A pump shaft runs in two small ball bearings, and its inner rings need locating along the shaft. One spacer goes between the bearings, and a second, identical one between the front bearing and a coupling hub. 160 a year in all.

The shaft's journal is 5 mm. Each bearing is 5 wide, with an inner ring 8.5 mm across and a shield just outside that. The outer rings are held 6 mm apart by their own sleeve, and the gap to the coupling is also 6 mm. The front spacer passes through a retaining ring (DIN 472, 16 x 1) with a 13 mm opening, into which two lugs reach to about 9.2 mm across.

Everything turns at 12,000 rpm. The jet's thrust, 55 N, passes through the inner rings. The place is meant to be dry, but damp air and an occasional drip from the seals have to be expected.

Length is what counts: 6 mm, to match the sleeve between the outer rings, with both ends faced square. If the two lengths differed, pressing the stack together would load the balls sideways.

The outside is 8 mm, a quarter millimetre a side inside the 8.5 mm inner ring, so the spacer can't rub on the shield. It also clears the 13 mm retaining ring by 2.5 mm a side, but the ring's lugs by only about 0.6 mm, so the outside mustn't grow. The 5.1 mm bore slides over the journal without cocking.

Each outer edge has a 0.3 mm chamfer, which leaves an end face from 5.1 to 7.4 mm across, about 23 mm². The 55 N thrust presses there with 2.4 MPa, which is nothing.

I turn it from 316 stainless bar, drill it, part it off and face it to length. Stainless copes with the drips and needs no coating that would alter the length.

The part in build123d (millimetres):

```python
"""Shaft spacer."""

from build123d import *

SPACER_L = 6
SPACER_OUT, SPACER_IN = [(3.7, 0), (4, 0.3), (4, SPACER_L - 0.3), (3.7, SPACER_L)], [(2.55, 0), (2.55, SPACER_L)]


def half_section(outer, inner=None):
    """What is revolved about Z: the outer line, and the bore's line or the axis."""
    with BuildSketch(Plane.XZ) as s:
        Polygon(*outer, *reversed(inner or [(0, outer[0][1]), (0, outer[-1][1])]), align=None)
    return s.sketch


with BuildPart() as p:
    revolve(half_section(SPACER_OUT, SPACER_IN), Axis.Z)

result = p.part
```
